A camera column turns endlessly on a fixed post. You design the piece that carries the column in its bearings; 60 a year.

Heights are from the post's foot.
- Two ball bearings, 90 x 115 x 13, at 105 to 118 and 124 to 137, in a fixed ring whose top is at 137 and 128 across.
- Column: tube 160 outside and 148 inside, which hangs down over that ring to 116 and is joined to your part for good.
- Drive gear below, against your lower end at 105: four 5.5 holes on a 78 circle, at 45° to the x axis, bore 64.
- Tilt motor bracket inside the column, standing at 151: two 5.5 holes at x = ±28, y = 50.

Cables pass up the middle. The head weighs at most 35 kg, centred up to 270 high, on slopes of 30°. Pan torque is 14 N m at peak. Condensation is likely.

One turned piece in stainless 304 combines journal, shoulder and column floor, so all three run true to each other. It starts as solid 150 mm bar: stock hollow bar of that size has a bore of 80 mm or more, which would cut into the gear's threads. The 64 mm bore is drilled and turned out; it matches the gear and leaves the cables plenty of room.

The journal, 90.01 mm, is a light press fit in both bearings. On the slope the head tips it with 35 × 9.81 × 0.14 × sin 30° = 24 N m; over bearings 19 mm apart that is 1.3 kN on the lower one and 1.4 on the upper. Above them a 97 mm shoulder, 4 high, bears on the inner ring only and holds the floor clear of the fixed ring.

The floor is 10 mm thick and 147.6 across, so it slips into the column for welding. The weld's shrinkage can spoil a fit of 0.01 mm, so the journal and the shoulder's face keep 0.5 mm of stock until then and are finished afterwards; the 29 mm between journal and column lets the tool in. Two M5 threads through it take the bracket.

Four M5 threads, 11 deep, in the lower end hold the gear. They sit in a 13 mm wall, with 3.5 mm of metal outside them and 4.5 inside.

The model, in build123d:

```python
"""Pan spindle."""

from math import cos, radians, sin, tan
from build123d import *

SPIGOT_D = 90
SWIVEL_BEARING = (90, 115, 13)
COLUMN_D = 160
COLUMN_WALL = 6
COLUMN_FLOOR_Z = 141
PAN_BEARINGS_Z = (105, 124)
SEAT_GRIP = 0.01
PITCH = {3: 0.5, 4: 0.7, 5: 0.8, 6: 1, 8: 1.25, 10: 1.5, 12: 1.75, 16: 2}
Z = Vector(0, 0, 1)
ABOVE = (Align.CENTER, Align.CENTER, Align.MIN)


def put(at, z=Z, x=None):
    """A place with its z axis along z."""
    return Plane(at, x_dir=x, z_dir=z).location


def polar(d, angles):
    return [(d / 2 * cos(radians(a)), d / 2 * sin(radians(a))) for a in angles]


def spaced(count, first=0):
    return [first + 360 * k / count for k in range(count)]


def outline(points, plane=Plane.XY, radius=0):
    """A sketch of a polygon, with rounded corners if a radius is given."""
    with BuildSketch(plane) as sketch:
        with BuildLine():
            Polyline(*points, close=True)
        make_face()
        if radius:
            fillet(sketch.vertices(), radius)
    return sketch.sketch


def turned(outside, inside=(), edge=0.5):
    """A body of revolution about z. Each row is (diameter, from, to), or (diameter, from, to, diameter there) for a cone; square outer corners are chamfered."""
    run = lambda rows: [p for d, a, b, *cone in rows for p in ((d / 2, a), ((cone[0] if cone else d) / 2, b))]
    corners = run(outside) + (run(inside)[::-1] or [(0, outside[-1][2]), (0, outside[0][1])])
    corners = [Vector(p) for k, p in enumerate(corners) if p != corners[k - 1]]
    points = []
    for before, corner, after in zip(corners[-1:] + corners, corners, corners[1:] + corners[:1]):
        a, b = corner - before, after - corner
        if edge and corner.X and min(a.length, b.length) > 2.4 * edge and a.normalized().cross(b.normalized()).Z > 0.99:
            points += [corner - a.normalized() * edge, corner + b.normalized() * edge]
        else:
            points.append(corner)
    revolve(outline(points, Plane.XZ), Axis.Z)


def drill(places, way, d, depth):
    """Holes that start at the places and run along way."""
    with Locations(*[put(at, way) for at in places]):
        Cylinder(d / 2, depth, align=ABOVE, mode=Mode.SUBTRACT)


def tap(places, way, d, depth):
    """Blind threads; the core hole runs three pitches further and ends in the drill's point."""
    core, bottom = (d - PITCH[d]) / 2, depth + 3 * PITCH[d]
    with BuildPart() as hole:
        revolve(outline([(0, 0), (d / 2, 0), (d / 2, depth), (core, depth), (core, bottom), (0, bottom + core / tan(radians(59)))], Plane.XZ), Axis.Z)
    with Locations(*[put(at, way) for at in places]):
        add(hole.part, mode=Mode.SUBTRACT)


def level(points, z):
    return [(x, y, z) for x, y in points]


COLUMN_IN = COLUMN_D - 2 * COLUMN_WALL
PAN_GEAR_PCD = 78
BRACKET_SCREWS = [(-28, 50), (28, 50)]

shoulder = PAN_BEARINGS_Z[1] + SWIVEL_BEARING[2]
with BuildPart() as spindle:
    turned([(SPIGOT_D + SEAT_GRIP, PAN_BEARINGS_Z[0], shoulder), (97, shoulder, COLUMN_FLOOR_Z), (COLUMN_IN - 0.4, COLUMN_FLOOR_Z, COLUMN_FLOOR_Z + 10)], [(64, PAN_BEARINGS_Z[0], COLUMN_FLOOR_Z + 10)])
    tap(level(polar(PAN_GEAR_PCD, spaced(4, 45)), PAN_BEARINGS_Z[0]), Z, 5, 11)
    drill(level(BRACKET_SCREWS, COLUMN_FLOOR_Z), Z, 5, 10)

result = spindle.part
```
